- Left half of the collar that stiffens the mouth of a crane boom's third tube.
- Datum: boom's middle plane; upper end of the mouth, forward positive; tube's underside.
- Tube inside the collar: 138 mm wide, 254 mm high; floor flat to 38.8 mm, sloping side up to 52 mm, outer bends R17. Its mouth slopes from 0 at 212 mm height to 120 mm forward at 69 mm.
- Keel pad: 47 mm wide, 44 to 104 mm forward, lies through the tube's floor and presses down on the collar with up to 25 kN.
- Pad's keeper bar: M6 threads 14 mm off the middle, 112 mm forward.
- M16 set screws adjust the inner tube's side play: 44 mm forward at 112 mm height; 40 mm back at 212 mm.
- A rope anchor stands on the roof, 66 to 79 mm back.
- With the boom drawn in, the second tube's mouth, of the same slope, stands 80 mm back, and the fourth tube's collar touches this mouth.
- Outdoors; 150 a year.

The tube's floor is cut away at the keel pad, so the collar carries the 25 kN alone. Taken as a strip 77.5 mm wide between the sloping sides, 80 mm long and 6.35 mm thick, the bare floor would see 25 kN × 13.5 mm / 537 mm³ = 630 MPa. S355 would yield. Wear steel of 450 HB, at about 1,100 MPa, holds, but the seam between the halves would not by itself: it runs down the middle of the floor, where the bending is greatest, and its weld metal yields at about 500 MPa, a fifth too little. So a rib of S355 goes across the seam underneath, 10 mm thick, 20 mm deep and 58 mm long, 74 mm forward. The seam then sees about 70 MPa and the rib about 200 MPa. The rib spans both halves, so it is a piece of its own, asked of the boom's designer. It is welded on warm once the halves are joined and the seam is ground flush under it; without it the collar must not be loaded.

The half collar is cut by laser, folded and welded warm to the tube and to its other half. Its inside follows the tube with 0.2 mm of play, with bends of R17.2. The neighbouring tubes close up to both sloping edges and leave no room for a raised bead, so both edges are bevelled 4 mm on the side toward the tube, and these welds are ground flush. The rear bevel ends where the keel pad begins; the front one stays empty under the keeper bar, where there is no tube to weld to.

Both ends slope like the mouth, 80 mm apart along the boom. That places both set screws midway between the edges, keeps the whole keel pad on the collar, and leaves roof for the rope anchor.

The M16 holes are tapped in the wall and lock nuts secure the screws. The keeper's screw passes up through a 6.6 mm hole in the floor.

CAD program (CadQuery, mm):

```python
"""Collar 3 left, in the crane's coordinates: the brief's datum is at (0, -1550, 1176), forward is -y, left is +x and up is +z."""

import math
import cadquery as cq

T6 = 6.35
CLEAR = {3: 3.4, 5: 5.5, 6: 6.6, 8: 9, 10: 11, 12: 13.5, 16: 17.5, 20: 22}
BOOM_HALF, BOOM_TOP, BOOM_BOTTOM, BOOM_FLAT, BOOM_CORNER = 85, 1450, 1160, 48, 17
BOOM_STEP = 8
ROOF_STEP = 10
RUN_OUT = 300
SLANT, SLANT_Z, COLLAR_PLAY = 120, (1245, 1388), 0.2
MOUTH = [-1090, *(y - RUN_OUT for y in (-1170, -1250, -1330, -1400))]
COLLARS = [150, 80, 80, 80]
BEVEL = 4  # of both sloping edges, toward the tube, for welds that are ground flush
SIDE_SCREW = (16, 20)
SIDE_BUTTONS = ((-44, 1288), (40, 32))  # from the mouth: the lower one's height, and the upper one's depth under the next section's roof
KEEPER = 16
KEEPER_SCREW_X = 14


def boom_path(k, inset=0):
    """Half of section k's hexagon, inset from its outside."""
    step = k * BOOM_STEP + inset
    half, flat = BOOM_HALF - step, BOOM_FLAT - step * math.tan(math.radians(30))
    bottom, top = BOOM_BOTTOM + step, BOOM_TOP - k * ROOF_STEP - inset
    return [(0, bottom), (flat, bottom), (half, bottom + (half - flat) * math.tan(math.radians(60))), (half, top), (0, top)]


k = 2

mouth = MOUTH[k]
rear = mouth + COLLARS[k]


def half_hexagon(inset, r):
    """A solid half hexagon with rounded bends, longer than the collar at both ends."""
    return (
        cq.Workplane("XZ", origin=(0, rear + 10, 0))
        .polyline(boom_path(k, inset))
        .close()
        .extrude(COLLARS[k] + SLANT + 20)
        .edges("|Y and (not <X)")
        .fillet(r)
    )


inner_r = BOOM_CORNER + COLLAR_PLAY
sheet = half_hexagon(-T6 - COLLAR_PLAY, inner_r + T6).cut(half_hexagon(-COLLAR_PLAY, inner_r))

# the slanting mouth and rear, seen from the side
low, high = SLANT_Z
profile = (
    cq.Workplane("YZ")
    .polyline([
        (mouth, 1600), (mouth, high), (mouth - SLANT, low), (mouth - SLANT, 1100),
        (rear - SLANT, 1100), (rear - SLANT, low), (rear, high), (rear, 1600),
    ])
    .close()
    .extrude(200, both=True)
)

# the keeper's screw, at the front edge of the floor
floor = boom_path(k, -COLLAR_PLAY)[0][1]
keeper_hole = (
    cq.Workplane("XY", origin=(KEEPER_SCREW_X, mouth - SLANT + KEEPER / 2, floor - T6 - 1))
    .circle(CLEAR[6] / 2)
    .extrude(T6 + 2)
)

# the side screws, on the side wall of the section that runs in the collar
half, top = boom_path(k + 1)[3]
(y0, z0), (y1, down) = SIDE_BUTTONS
side_holes = (
    cq.Workplane("YZ", origin=(half, 0, 0))
    .pushPoints([(mouth + y0, z0), (mouth + y1, top - down)])
    .circle(SIDE_SCREW[0] / 2)
    .extrude(20)
)

collar = sheet.intersect(profile).cut(keeper_hole).cut(side_holes)

wall = boom_path(k, -COLLAR_PLAY)[3][0]  # the side wall's inner face
result = (
    collar.edges("not |Y")
    .filter(lambda e: e.geomType() == "LINE" and abs(e.Center().x - wall) < 0.01)
    .chamfer(BEVEL)  # it runs on from the wall, round the bends, to the seams
)
```
